Fixed under a grain hopper's conical floor, this part enters the top of a round housing, 186.4 mm inside, and fastens the hopper there. Heights count down from the housing's rim, angles anticlockwise from the gate's direction, seen from above. The cone slopes at 22° and rests on the rim. Three ST4.2 tapping screws come through the housing at 40°, 190° and 295°, 11 mm down. A key 16 mm wide projects inward from the housing at 165°, its top also 11 mm down; the hopper must seat in that one position and be plainly wrong in any other. Lifting the machine by the hopper puts up to 75 N on the screws. Annual quantity is 20,000.

An open ring answers two needs at once: the gap left between the strip's ends is the keyway. It measures 17.5 mm, 0.75 mm wider than the key on each side, and saves both a seam and a cut-out. A jig holds the ring round while it is welded on.

The strip is DC01, 1.5 mm thick, so each screw gets a full turn of thread in its 3.2 mm pilot hole. Sheet thinner than the screw's 1.4 mm pitch wouldn't give that. The pilots are pierced flat, before rolling.

Outside, it measures 185.2 mm and has 0.6 mm all round in the housing. It is 22 mm high, with the pilots about 12 mm above the lower edge. Turned wrongly, it stands on the key, and the hopper sits tilted, up to 12 mm too high, so the screws can't all find their holes.

The part in build123d (millimetres):

```python
"""Collar, way up as fitted: z counts up from its lower edge, 22.85 mm below the housing's rim, and +x points to the gate."""

from math import degrees, radians, tan
from build123d import *

BUTT = 0.2  # gap at a butt-welded seam
DEFLECTOR_H = 47
BASE_T = 2
DECK = DEFLECTOR_H + BASE_T  # top of the base
HOUSING_R = 94
HOUSING_H = 233
HOUSING_T = 0.8
HOUSING_SEAM = 90
SLOT_ROWS = 4
SLOT_PITCH = 15
BANDS = (16, 177)
COLUMNS, COLUMN_STEP = 10, 35
COLUMN_ANGLES = [HOUSING_SEAM + 180 + (k - (COLUMNS - 1) / 2) * COLUMN_STEP for k in range(COLUMNS)]
LUG_W = 16
KEY_ANGLE = 165
SEAT_SLOPE = 22
COLLAR_R, COLLAR_H, COLLAR_T, COLLAR_PILOT = 92.6, 22, 1.5, 3.2  # it takes a whole turn of the ST4.2 tapping screws
COLLAR_GAP = LUG_W + 1.5
HOPPER_SCREW_ANGLES = [a + 7.5 for a in COLUMN_ANGLES[2::3]]  # unevenly spaced; the buyer drives them when fitting the hopper
HOPPER_SCREW_Z = BANDS[1] + (SLOT_ROWS - 1) * SLOT_PITCH
RIM, RIM_R, SEAT_RISE = DECK + HOUSING_H, HOUSING_R - HOUSING_T, tan(radians(SEAT_SLOPE))
COLLAR_Z = RIM - (RIM_R - COLLAR_R + COLLAR_T) * SEAT_RISE - COLLAR_H
COLLAR_PILOT_Z = DECK + HOPPER_SCREW_Z - COLLAR_Z


def on_wall(r, angle, z):
    """A place on a round wall: x along the wall, y up, z outward."""
    return Rot(0, 0, angle) * Plane.YZ.offset(r).location * Pos(0, z)


def sector(r, t, angle, length, z, h):
    """A stretch of round wall, centred on angle and measured along the middle of the sheet."""
    span = degrees(length / (r - t / 2))
    with BuildPart() as piece:
        with BuildSketch(Plane.XZ.rotated((0, 0, angle - span / 2))):
            with Locations((r - t / 2, z + h / 2)):
                Rectangle(t, h)
        revolve(axis=Axis.Z, revolution_arc=span)
    return piece.part


def hoop(r, t, h, seam=180, gap=BUTT):
    """A rolled strip, as a rule with a butt seam opposite the gate."""
    return sector(r, t, seam - 180, radians(360) * (r - t / 2) - gap, 0, h)


with BuildPart() as collar:
    add(hoop(COLLAR_R, COLLAR_T, COLLAR_H, KEY_ANGLE, COLLAR_GAP))
    with Locations(*[on_wall(COLLAR_R, a, COLLAR_PILOT_Z) for a in HOPPER_SCREW_ANGLES]):
        Cylinder(COLLAR_PILOT / 2, 4 * COLLAR_T, mode=Mode.SUBTRACT)

result = collar.part
```
